When our cleaning robot parks, two sprung plastic posts on the dock touch metal plates in its back and charge it. This is the metal contact on the end of each post; two a dock make 120,000 a year.

The post is of ABS. Its nose is 9.9 mm wide, with its edge rounded by 1, a wall 2.4 thick and a 3.54 mm hole through it. A lead has to be joined to the contact behind that wall, where there is more than 30 mm of depth. The robot's plate is flat and nickel-plated. Because the robot's back is round, the plate stands at 19 degrees to square with the post's travel. A spring presses the contact on it with 1 N.

Current is 1.5 A at 20 V. It docks several times a day, in household dust and now and then with a damp mop nearby.

A small solid of revolution in six figures suits cold heading: no chips but those of one small hole, and a smooth face. Brass C260 forms well cold, conducts and takes solder. Nickel plating matches the robot's plate and keeps the face from tarnishing.

The shank is 3.6 mm, 0.06 over the hole, so it presses in and stays. It is 7 mm long; 4.6 mm stand out behind the wall for the lead. A plain shank would give the lead no sound joint: soldered in place, the hot brass would soften the ABS that grips it, and a lead soldered alongside beforehand would not pass the 3.54 mm hole. So the shank's end has a blind hole 1.2 mm wide and 2.5 deep, drilled after heading. Its point stops 1.7 mm short of the wall, so the shank is solid where the ABS grips it. The lead is threaded out through the nose, soldered into that hole, and drawn back as the cooled contact is pressed in. The head is 7.2 mm across and bears on the nose, which takes the push of docking off the press fit.

The plate's tilt decides the front. A flat head would touch with its outer edge. This one is stepped into a dome 2.4 mm high, whose face between radius 1.0 and 1.9 slopes at 18.4 degrees. The plate at 19 degrees therefore lies almost flat on it and bears 1.9 mm off the axis, so the 1 N hardly tips the post.

The part in CadQuery (millimetres):

```python
"""Post contact."""

import cadquery as cq

# the shank's end is drilled for the lead: 1.2 wide, and 2.5 deep up to the drill's point
STUD = [(0, -4.14), (0.6, -4.5), (0.6, -7), (1.5, -7), (1.8, -6.6), (1.8, 0), (3.6, 0), (3.6, 0.8), (2.8, 1.6), (1.9, 2.1), (1, 2.4), (0, 2.4)]

result = cq.Workplane("XZ").polyline(STUD).close().revolve(360, (0, 0, 0), (0, 1, 0))
```
